**Background:** a thermal camera looks out through a hole in a satellite's end plate. It needs a shade against low sun, and its opening gets a slip-on cap while the craft is on the ground.

**Requirements**
- Plate: hole of 110 mm for the camera's view, with four M5 threads around it on a 150 mm circle, at 0, 90, 180 and 270°.
- The shade must reach at least 160 mm out from the plate, nowhere narrower than the plate's hole.
- Cap: bore of 130.3 mm. It slides 20 mm over the free end and is held by one radial M5 set screw, 11 mm from that end.
- The insulation around the foot has a round opening of 168 mm.
- 5 g along its axis and 1.8 g across it at launch; no reflections toward the lens.
- Two a year.

The cap fixes the outside at 130. A wall of 5 leaves a bore of 120, which stays 5 outside the plate's hole all round and gives the set screw something firm to press on.

It stands 180 out from the plate. The foot is a flange 166 across and 6 thick, 1 clear of the insulation. On the 150 circle the M5 heads have almost 6 to the tube, so a key goes in straight.

For two a year I turn tube and flange in one piece from thick-walled aluminium 6061-T6. That wastes metal, but it needs no weld, no jig to keep the tube square, and no second cut after welding. The four 5.5 holes are drilled in a jig.

The piece weighs about 1.1 kg, so 5 g is only some 53 N on four screws. Black paint cuts reflections.

The model, in build123d:

```python
"""Camera snout."""

import math
from collections import namedtuple
from build123d import *

CLEAR = {3: 3.4, 4: 4.5, 5: 5.5, 6: 6.6, 8: 9, 10: 11}
DOWN = (Align.CENTER, Align.CENTER, Align.MAX)
TILT, BODY_Z = 45, 1315  # the stand holds the middle of the aperture end at this height
BODY_L, BODY_A, BODY_Y = 2000, 1100, 1000
PLATE_T = 30
CORE_T, SKIN_T = 25, 0.3
PANEL_T = CORE_T + 2 * SKIN_T
IN_A, IN_Y = BODY_A / 2 - PANEL_T, BODY_Y / 2 - PANEL_T
LONGERON = 40
HOIST_Y = 400
PIPE_X = {"near": (170, 330), "far": (-170, -330), "upper": (-130, 250), "lower": (-300, -150, 0, 150, 300)}  # the radiator's middle pipe serves the focal plane alone
LINK_U = (610, 1720)
LINK_SCREWS = (40, 70)
RADIATOR_W, RADIATOR_L = 730, 1750  # the heat leaves by a window in the lower blanket, 360 W at 20 C
DECK_CORE_T = 50
DECK_SKIN_T = 1
DECK_T = DECK_CORE_T + 2 * DECK_SKIN_T
CLEAT_HOLE = 30
PANEL_CLEAT_X = {"near": -110, "far": -110, "upper": 0, "lower": -90}
PANEL_CLEAT_HOLES = [(CLEAT_HOLE, -25), (CLEAT_HOLE, 25)]
HATCH_A = 170
HATCH_Y = 375
HATCH_HOLE = 150
HATCH_D = 200
HATCH_PCD = 180
BLANKET_T = 3
BLANKET_LAP = 70
BUTTON_STEM = 5
BUTTON_U = range(130, BODY_L, 580)
RING_D = 610
RING_PCD = 556
SWITCH_Y = 200
CABLE_HOLE, BUNDLE_HOLE, TRUNK_HOLE = 14, 20, 30  # each has a rubber grommet
TUBE = 80
STAND_Y = 460
POST_X = -1280
PAD_L, PAD_W, PAD_T, SHIM_W, SHIM_T, PAD_A = 160, 130, 10, 106, 5, (-480, -280)
PAD_Y = STAND_Y + TUBE / 2 - PAD_W  # the pads' inner edge
PAD_HOLES = [(-50, 22), (50, 22)]
SIN, COS = math.sin(math.radians(TILT)), math.cos(math.radians(TILT))
POST_TOP = BODY_Z - (BODY_A / 2 + SHIM_T + PAD_T) / COS - POST_X
POST_U = (POST_TOP - BODY_Z) * SIN - POST_X * COS
HINGE_UP = 55
HINGE_U = 1915
SPAR_Z = 385
FORK_GAP = 34.3
CHEEK_T = 26
FORK_TAIL = 115
FORK_W, FORK_HOLES = FORK_GAP + 2 * CHEEK_T, [(0, -100), (0, -55), (0, 36)]
ROOT_DAMPER_L = 44
ROOT_DAMPER_FOOT = 84
ROOT_DAMPER_HOLES = [(0, -33), (0, 33)]
LEVER_Z = 155
LEVER_T = 12
ROOT_DAMPER_Z = LEVER_Z - LEVER_T / 2 - 1  # its face
TIE_U = (440, 1005, 1550)
TIE_HEAD = 30
TIE_THREAD = 20
WING_LEAD_U = HINGE_U - 155  # the latches' leads enter the body here
OPTIC_A = -60
FLANGE_ID = 400
FOCAL_SOCKET_Y = -50
COLD_PAD_U = 840
COLD_PAD_HOLES = [(x, y) for x in (-20, 20) for y in (-120, 0, 120)]
BIPOD_R = 205
BIPOD_SPAN = 150
HOOD_FLANGE_D = 566
HOOD_PCD = 500
COVER_AXIS_A = -400
TRUNNION_Y = 94
TRUNNION_W = 104
TRUNNION_FOOT = 36
TRUNNION_HOLES = [(-43, 24), (43, 24)]
COVER_LOCK_PORT = 230
WHEEL_TILT = 30
WHEEL_AT = 410
SLOPE_L = 236
WHEEL_COS = math.cos(math.radians(WHEEL_TILT))
BRACKET_RUN = SLOPE_L / WHEEL_COS
BRACKET_HOLES = [(x, y) for x in (-20, BRACKET_RUN + 20) for y in (-80, 80)]
CASE_W = 190
CASE_L = 325
CASE_HOLES = [(x, y) for x in (-75, 75) for y in (-110, 110)]
TRAY_L = 200
TRAY_W = 110
TRAY_HOLES = [(x, y) for x in (-86, 86) for y in (-41, 41)]
HOUSINGS = {"spectrometer": (140, 250, 178), "radiometer": (140, 300, 128)}  # across, along, high
DRUM_D = 150
RAIL_W = 50
RAIL_FOOT = 70
RAIL_PITCH = 190
RAIL_HOLES = [(-RAIL_PITCH / 2, 0), (RAIL_PITCH / 2, 0)]
SUN_D = 76
LOOP_FEED = 135
LOOP_BASE_L = 440
LOOP_BASE_W = 36
LOOP_HOLES = [(0, -50), (0, -390)]
CAN_A = 90
CAN_U = 65
ELL_W = 220
ELL_L = 220
ELL_HOLES = [(x, y) for x in (-97, 97) for y in (50, 205)]
ELL_PORT = 110
DISC_A = -310
OUTRIGGER_W = 100
BOOM_A = 60
BOOM_Y = 335
BOOM_FLANGE = 90
BOOM_PCD = 77
THERMAL_A = 405
THERMAL_Y = 250
SNOUT_D = 130
SNOUT_L = 180
SNOUT_FLANGE = 166
SNOUT_PCD = 150
SNOUT_WALL = 5
VEE_A = 425
VEE_Y = -372
VEE_TURN = 25
VEE_FOOT = 100
VEE_PCD = 82
VEE_PORT_X = 4
SOCKET_UP = 75
EAR_W = 20
HEAVY_X = 95
BATTERY_Y = 225
WALL_SOCKET_D = 24
WALL_SOCKET_FLANGE = 32
UNITS = {
    "Radar receiver": (340, 260, 130, 13, 2), "Radar processor": (340, 260, 130, 12, 2), "Computer": (340, 260, 130, 12, 3),
    "Recorder": (340, 260, 130, 12, 4), "Transmitter": (340, 260, 110, 10, 3), "Command radio": (340, 260, 110, 9, 3),
    "Science unit": (280, 260, 130, 10, 4), "Navigation receiver": (280, 260, 110, 7, 2), "Accelerometer unit": (280, 260, 130, 9, 0),
    "Heater controller": (280, 260, 110, 8, 3), "Gyro unit": (280, 260, 130, 10, 4), "Charge regulator": (280, 260, 130, 11, 3),
    "Battery": (300, 400, 180, 32, 0), "Focal plane": (260, 200, 95, 6.5, 1), "Release driver": (220, 140, 100, 2.5, 5),
}
RELEASE_PCD = 76
SADDLE_PITCH = 400
SADDLE_HOLES = [(-35, 0), (35, 0)]
CAMERA_W = 190
CAMERA_EYE = 110
TRACKER_A, TRACKER_TILT = 398, 45  # they look 45 deg from the wings' normal, and 90 from each other
TRACKER_PORT = 190
TRACKER_FOOT_T = 6
TRACKER_PCD = 225
TRACKER_SHIFT = 26
TRACKER_HOOD_D = 130
TRACKER_HOOD_T = 3


def corners(across, along):
    return [(x * across / 2, y * along / 2) for x in (-1, 1) for y in (-1, 1)]


def circle_of(diameter, count, first=0):
    turns = [math.radians(first + 360 * k / count) for k in range(count)]
    return [(diameter / 2 * math.cos(t), diameter / 2 * math.sin(t)) for t in turns]


def ears(across, along):
    """The four screw holes in a unit's side flanges."""
    return corners(across - EAR_W, along - 2 * EAR_W)


def instrument_size(name):
    """The science instrument that stands inside a shroud."""
    across, along, high = HOUSINGS[name]
    return across - 24, along - 24, high


THICK = {"near": PANEL_T, "far": PANEL_T, "upper": PANEL_T, "lower": PANEL_T, "aperture": PLATE_T, "launcher": PLATE_T, "deck": DECK_T}
SENSE = {"near": (1, 1), "far": (-1, 1), "upper": (1, 1), "lower": (-1, 1), "aperture": (1, -1), "launcher": (1, 1), "deck": (1, 1)}
Seat = namedtuple("Seat", "face at inside holes thread ports opening")


def seat(face, x, y, holes=(), thread=5, ports=(), opening=None, turn=0, inside=False):
    """A mounting place at craft coordinates x, y on a face: its tapped holes, its plain holes (x, y, d),
    and the blanket's opening for it: a diameter, an ellipse's two, or (x0, x1, y0, y1)."""
    at = Pos(SENSE[face][0] * x, SENSE[face][1] * y, -THICK[face] * inside) * Rot(0, 180 * inside, 0) * Rot(0, 0, turn)
    return Seat(face, at, inside, holes, thread, ports, opening)


def unit_seat(name, face, x, y):
    return seat(face, x, y, ears(*UNITS[name][:2]), inside=True)


def centred(across, along):
    return -across / 2, across / 2, -along / 2, along / 2


CENTRE, PORT = [(0, 0)], [(0, 0, CABLE_HOLE)]
SIDE_COLUMN, END_COLUMN, ROWS = 250, 200, (340, 820, 1460)  # where the units stand; the shortest jumper has 120 free to bow when it is plugged
PAD_OPENING = (-PAD_L / 2 - BLANKET_T, PAD_L / 2 + BLANKET_T, 0, SHIM_W)
SEATS = {
    "dust counter": seat("near", -185, 657, CASE_HOLES, ports=PORT, opening=centred(CASE_W, CASE_L)),
    "sample tray": seat("near", -190, 1055, TRAY_HOLES, opening=centred(TRAY_L, TRAY_W)),
    "spectrometer": seat("upper", -20, 435, ears(*instrument_size("spectrometer")[:2]), ports=PORT, opening=centred(*HOUSINGS["spectrometer"][:2])),
    "radiometer": seat("upper", -20, 850, ears(*instrument_size("radiometer")[:2]), ports=PORT, opening=centred(*HOUSINGS["radiometer"][:2])),
    "drum": seat("upper", 150, 970, circle_of(DRUM_D - 26, 4, 45), ports=PORT, opening=DRUM_D),
    "long rail": seat("upper", 340, 605, RAIL_HOLES, 6, opening=centred(RAIL_PITCH + RAIL_FOOT, RAIL_W), turn=90),
    "cross rail": seat("upper", -50, 80, RAIL_HOLES, 6, opening=centred(RAIL_PITCH + RAIL_FOOT, RAIL_W)),
    "side rail": seat("far", -155, 98, RAIL_HOLES, 6, opening=centred(RAIL_PITCH + RAIL_FOOT, RAIL_W)),
    "sensor post": seat("upper", 415, 975, CENTRE, 16, opening=SUN_D),
    "sun sensor": seat("upper", -265, 1140, CENTRE, 16, opening=SUN_D),
    "navigation antenna": seat("upper", -70, 630, CENTRE, 16, opening=110),
    "loop": seat("upper", -240, 940, LOOP_HOLES, ports=[(0, -LOOP_FEED, CABLE_HOLE)], opening=(-LOOP_BASE_W / 2, LOOP_BASE_W / 2, LOOP_BASE_W / 2 - LOOP_BASE_L, LOOP_BASE_W / 2)),
    "hood": seat("aperture", OPTIC_A, 0, circle_of(HOOD_PCD, 6, 30), ports=[(0, 0, FLANGE_ID)], opening=HOOD_FLANGE_D),
    "boom": seat("aperture", BOOM_A, BOOM_Y, circle_of(BOOM_PCD, 4, 45), ports=[(0, 0, BUNDLE_HOLE)], opening=BOOM_FLANGE),
    "snout": seat("aperture", THERMAL_A, THERMAL_Y, circle_of(SNOUT_PCD, 4), ports=[(0, 0, CAMERA_EYE)], opening=SNOUT_FLANGE),
    "vee": seat("aperture", VEE_A, VEE_Y, circle_of(VEE_PCD, 4, 45), ports=[(VEE_PORT_X, 0, TRUNK_HOLE)], opening=VEE_FOOT, turn=VEE_TURN),
    "end sun sensor": seat("aperture", 420, 95, CENTRE, 16, opening=SUN_D),
    "cover lead": seat("aperture", COVER_AXIS_A, 335, ports=PORT, opening=CABLE_HOLE),
    "cover lock lead": seat("aperture", OPTIC_A + COVER_LOCK_PORT, 0, ports=PORT),
    "thermal camera": seat("aperture", THERMAL_A, THERMAL_Y, ears(CAMERA_W, CAMERA_W - 2 * EAR_W), inside=True, turn=90),
    "ring": seat("launcher", 0, 0, circle_of(RING_PCD, 24, 7.5), 8, opening=RING_D),
    "separation switch": seat("launcher", 0, SWITCH_Y, CENTRE, 16, inside=True),
    "top sun sensor": seat("launcher", -400, -250, CENTRE, 16, opening=SUN_D),
    "umbilical": seat("launcher", -400, 250, CENTRE, WALL_SOCKET_D, opening=WALL_SOCKET_FLANGE),
    "Release driver": unit_seat("Release driver", "launcher", -110, 350),
    "outrigger": seat("near", DISC_A, PLATE_T / 2, opening=centred(OUTRIGGER_W, PLATE_T + 10)),
    "arming": seat("lower", 60, 1480, CENTRE, WALL_SOCKET_D),
    "cold pad": seat("lower", 0, COLD_PAD_U, COLD_PAD_HOLES, inside=True),
    "Battery": seat("lower", BATTERY_Y, 320, ears(*UNITS["Battery"][:2]), 8, inside=True),
    "radiator": seat("lower", 0, BODY_L / 2, opening=centred(RADIATOR_W, RADIATOR_L)),
    "power unit": seat("lower", END_COLUMN, 1500, CASE_HOLES, inside=True),
    "Recorder": unit_seat("Recorder", "far", SIDE_COLUMN, ROWS[0]),
    "Transmitter": unit_seat("Transmitter", "far", SIDE_COLUMN, ROWS[1]),
    "Computer": unit_seat("Computer", "near", SIDE_COLUMN, ROWS[2]),
    "Radar receiver": unit_seat("Radar receiver", "near", SIDE_COLUMN, ROWS[0]),
    "Radar processor": unit_seat("Radar processor", "near", SIDE_COLUMN, ROWS[1]),
    "Command radio": unit_seat("Command radio", "far", SIDE_COLUMN, ROWS[2]),
    "Science unit": unit_seat("Science unit", "upper", -END_COLUMN, 280),
    "Navigation receiver": unit_seat("Navigation receiver", "upper", -END_COLUMN, ROWS[2]),
    "Accelerometer unit": unit_seat("Accelerometer unit", "upper", END_COLUMN, ROWS[2]),
    "Heater controller": unit_seat("Heater controller", "lower", -END_COLUMN, ROWS[0]),
    "Gyro unit": unit_seat("Gyro unit", "lower", -END_COLUMN, ROWS[1]),
    "Charge regulator": unit_seat("Charge regulator", "lower", -END_COLUMN, ROWS[2]),
    "focal lead": seat("deck", OPTIC_A, FOCAL_SOCKET_Y, ports=[(0, 0, TRUNK_HOLE)]),
    "upper trunk": seat("deck", IN_A - SOCKET_UP, -END_COLUMN),
    "cone lead": seat("deck", -200, 425, ports=[(0, 0, TRUNK_HOLE)]),
    "lower trunk": seat("deck", SOCKET_UP - IN_A, -END_COLUMN, ports=[(0, 0, TRUNK_HOLE)]),
    "battery trunk": seat("deck", SOCKET_UP - IN_A, BATTERY_Y + HEAVY_X, ports=[(0, 0, TRUNK_HOLE)]),
}
SIDES = {"near": -1, "far": 1}
BUTTONS = [(side, s * (BODY_A / 2 - BLANKET_LAP - 25), u) for side in SIDES for s in (-1, 1) for u in BUTTON_U] + [("upper", 0, TIE_U[-1])]
for k, (face, x, u) in enumerate(BUTTONS):
    SEATS[f"button {k}"] = seat(face, x, u, CENTRE, BUTTON_STEM, opening=BUTTON_STEM)
RODS = {"rod a": ("deck", -60, -330, 0), "rod y": ("deck", 320, 20, 90), "rod u": ("lower", 0, 370, 90)}
for rod, (face, x, y, turn) in RODS.items():
    SEATS[rod] = seat(face, x, y, [(s * SADDLE_PITCH / 2, x) for s in (-1, 1) for x, _ in SADDLE_HOLES], inside=True, turn=turn)
for side, sign in SIDES.items():
    SEATS[f"{side} can"] = seat(side, CAN_A, CAN_U, ELL_HOLES, 6, [(0, ELL_PORT, CABLE_HOLE)], (-ELL_W / 2, ELL_W / 2, 0, ELL_L))
    SEATS[f"{side} wing lead"] = seat(side, 0, WING_LEAD_U, ports=[(0, 0, BUNDLE_HOLE)], opening=BUNDLE_HOLE)
    SEATS[f"{side} post"] = seat("lower", sign * PAD_Y, POST_U, PAD_HOLES, 10, opening=PAD_OPENING, turn=sign * 90)
    SEATS[f"{side} trunnion"] = seat("aperture", COVER_AXIS_A, sign * TRUNNION_Y, TRUNNION_HOLES, 6, opening=(-TRUNNION_W / 2, TRUNNION_W / 2, 0, TRUNNION_FOOT), turn=90 + sign * 90)
    SEATS[f"{side} hatch"] = seat("launcher", HATCH_A, sign * HATCH_Y, circle_of(HATCH_PCD, 6), ports=[(0, 0, HATCH_HOLE)], opening=HATCH_D)
    for u in (PLATE_T / 2, BODY_L - PLATE_T / 2):
        SEATS[f"{side} hoist {u}"] = seat("upper", sign * HOIST_Y, u, opening=centred(PLATE_T + 10, PLATE_T + 10))
    SEATS[f"{side} feeder"] = seat(side, 45, HINGE_U - 125, CENTRE, WALL_SOCKET_D, opening=WALL_SOCKET_FLANGE)
    SEATS[f"{side} damper"] = seat(side, ROOT_DAMPER_Z - ROOT_DAMPER_L / 2, HINGE_U, ROOT_DAMPER_HOLES, 6, opening=centred(ROOT_DAMPER_L, ROOT_DAMPER_FOOT))
    for u in LINK_U:
        for k, (face, x) in enumerate([("lower", sign * y) for y in PIPE_X["lower"] if y > 0] + [(side, a) for a in PIPE_X["near"]]):
            SEATS[f"{side} link {u} pad {k}"] = seat(face, x, u, corners(*LINK_SCREWS), inside=True)
    SEATS[f"{side} trunk"] = seat("deck", SIDE_COLUMN, sign * (IN_Y - SOCKET_UP), ports=[(0, 0, TRUNK_HOLE)])
    SEATS[f"{side} release lead"] = seat("deck", 0, sign * (IN_Y - SOCKET_UP / 2), ports=[(0, 0, TRUNK_HOLE)])
    for k in range(2):
        SEATS[f"{side} fork {k}"] = seat(side, (2 * k - 1) * SPAR_Z, HINGE_U, FORK_HOLES, 8, opening=(-FORK_W / 2, FORK_W / 2, -FORK_TAIL, HINGE_UP))
        SEATS[f"{side} pad {k}"] = seat("aperture", PAD_A[k], sign * PAD_Y, PAD_HOLES, 10, opening=PAD_OPENING, turn=90 + sign * 90)
    for k, u in enumerate(TIE_U):
        SEATS[f"{side} tie {k}"] = seat(side, 0, u, ports=[(0, 0, TIE_THREAD + 0.2)], opening=TIE_HEAD)
        SEATS[f"{side} release {k}"] = seat(side, 0, u, circle_of(RELEASE_PCD, 3), turn=180, inside=True)
TRACKERS, TRACKER_BORE = {"lower": -1, "upper": 1}, TRACKER_HOOD_D - 2 * TRACKER_HOOD_T
TRACKER_BEAM = TRACKER_BORE / math.cos(math.radians(TRACKER_TILT)), TRACKER_BORE  # its view, as the plate cuts it
for end, sign in TRACKERS.items():
    SEATS[f"{end} tracker"] = seat("launcher", sign * TRACKER_A, 0, circle_of(TRACKER_PCD, 3, 60)[::2] + circle_of(TRACKER_PCD, 3)[1:], ports=[(0, 0, TRACKER_PORT)], turn=90 - 90 * sign, inside=True)
    SEATS[f"{end} tracker view"] = seat("launcher", sign * (TRACKER_A - TRACKER_SHIFT + TRACKER_FOOT_T + PLATE_T), 0, opening=TRACKER_BEAM)
SEATS["disc lead"] = seat("near", DISC_A, 110, ports=PORT, opening=CABLE_HOLE)
for k, (x, y) in enumerate(circle_of(2 * WHEEL_AT, 4, 45)):
    SEATS[f"wheel {k + 1}"] = seat("deck", x, y, BRACKET_HOLES, 6, turn=225 + 90 * k)
for k, (x, y) in enumerate(circle_of(2 * BIPOD_R, 3)):
    SEATS[f"bipod {k}"] = seat("deck", OPTIC_A + x, y, ports=[(s * BIPOD_SPAN / 2, 0, CLEAR[8]) for s in (-1, 1)], turn=90 + 120 * k)
LONGERONS = [Pos(x * (IN_A - LONGERON / 2), y * (IN_Y - LONGERON / 2)) * Rot(0, 0, 90 * k) for k, (x, y) in enumerate(((1, 1), (-1, 1), (-1, -1), (1, -1)))]
for k, corner in enumerate(LONGERONS):
    spot = (corner * Pos(-LONGERON / 2 - CLEAT_HOLE, 0)).position
    SEATS[f"cleat {k}"] = seat("deck", spot.X, spot.Y, CENTRE, 6, inside=True)
for face, x, y, turn in (("near", PANEL_CLEAT_X["near"], -IN_Y, 90), ("far", PANEL_CLEAT_X["far"], IN_Y, -90), ("upper", IN_A, PANEL_CLEAT_X["upper"], 180), ("lower", -IN_A, PANEL_CLEAT_X["lower"], 0)):
    SEATS[f"{face} cleat"] = seat("deck", x, y, PANEL_CLEAT_HOLES, 6, turn=turn)


def drill(spots, d, depth, z=0):
    """Holes from height z of the current plane downward."""
    with Locations(*[(x, y, z) for x, y in spots]):
        Cylinder(d / 2, depth, align=DOWN, mode=Mode.SUBTRACT)


def turned(*points):
    """The half section (radius, height) of a round piece."""
    with BuildSketch(Plane.XZ) as half:
        with BuildLine():
            Polyline(*points, close=True)
        make_face()
    return half.sketch


r = SNOUT_D / 2
with BuildPart() as snout:
    revolve(turned((r - SNOUT_WALL, 0), (SNOUT_FLANGE / 2, 0), (SNOUT_FLANGE / 2, 6), (r, 6), (r, SNOUT_L - 1), (r - 1, SNOUT_L), (r - SNOUT_WALL, SNOUT_L)), Axis.Z)
    drill(SEATS["snout"].holes, CLEAR[5], 6, 6)

result = snout.part
```
